In the wheel drive of a robot vacuum, this double gear passes the motion from the second pinion to the output gear. It turns freely on a fixed 2 mm steel pin, in grease. On one side, 17.4 mm away, is a nylon pinion with 12 teeth, module 0.6, profile shift +0.35, that spans heights of 5.6 to 10.2 mm. On the other side, also 17.4 mm away, is a glass-filled nylon gear with 36 teeth, module 0.75, shift -0.15, at 9.5 to 13.9 mm. All have 20 degree teeth. The output gear sees 0.23 N m in normal driving and 0.8 N m when the wheel climbs or jams. The gear may take the heights from 6 to 14 mm. We need 200,000 a year.

The distances settle the teeth. Module 0.6 at 17.4 mm leaves 46 teeth for the wheel, and module 0.75 leaves 10 for the pinion, with a shift of +0.35 that makes up the distance and thickens the roots of so small a pinion.

At 0.8 N m the output gear's teeth carry 0.8 / 0.0135 = 59 N, while the wheel's carry only 16 N. So the wheel is just 2.7 mm wide, and the pinion takes the rest of the 7.6 mm. The narrow wheel also ends 0.6 mm below the output gear, which reaches over it.

Both partners are nylon, so I mould this one in acetal: unlike plastics wear less on each other. A shallow ring in the wheel's face brings its web down to 2 mm. The bore is 2.15 mm and runs directly on the pin. The peak load on the pinion's teeth remains to be tested.

CAD program (CadQuery, mm):

```python
"""Second gear. Its origin is in the wheel's lower face, which lies at the height of 6.2 mm in the drive; z points up, toward the pinion."""

import math
import cadquery as cq

WALL = 2
MODULE, SHIFT, BACKLASH = 0.6, 0.35, 0.1
GEAR = 46
LAST_MODULE = 0.75
LAST_PINION = 10
SECOND_WIDE = 2.7
CLUSTER_HIGH = 7.6
GEAR_PIN = 2


def polar(r, angle):
    return r * math.cos(math.radians(angle)), r * math.sin(math.radians(angle))


def gear(teeth, shift, module=MODULE):
    """Involute spur gear with a tooth on +x."""
    pitch = module * teeth / 2
    base, tip, root = pitch * math.cos(math.radians(20)), pitch + module * (1 + shift), pitch - module * (1.25 - shift)
    involute = lambda r: math.tan(a := math.acos(min(base / r, 1))) - a
    thick = module * (math.pi / 2 + 2 * shift * math.tan(math.radians(20))) - BACKLASH / 2
    half = lambda r: math.degrees(thick / 2 / pitch + involute(pitch) - involute(r))
    low = max(base, root + 0.1)
    outline = cq.Workplane("XY")
    for k in range(teeth):
        rise, fall = ([polar(r, k * 360 / teeth + s * half(r)) for r in (root, low, (2 * low + tip) / 3, tip)] for s in (-1, 1))
        outline = outline.lineTo(*rise[0]) if k else outline.moveTo(*rise[0])
        outline = (
            outline.lineTo(*rise[1])
            .threePointArc(rise[2], rise[3])
            .lineTo(*fall[3])
            .threePointArc(fall[2], fall[1])
            .lineTo(*fall[0])
        )
    return outline.close()


wide = SECOND_WIDE
pinion = gear(LAST_PINION, SHIFT, LAST_MODULE).extrude(CLUSTER_HIGH - wide).translate((0, 0, wide))
groove = cq.Workplane("XY", origin=(0, 0, WALL)).circle(22 / 2).circle(10 / 2).extrude(wide - WALL)
bore = cq.Workplane("XY").circle((GEAR_PIN + 0.15) / 2).extrude(CLUSTER_HIGH)

cluster = gear(GEAR, -SHIFT).extrude(wide).cut(groove).union(pinion).cut(bore)

result = cluster
```
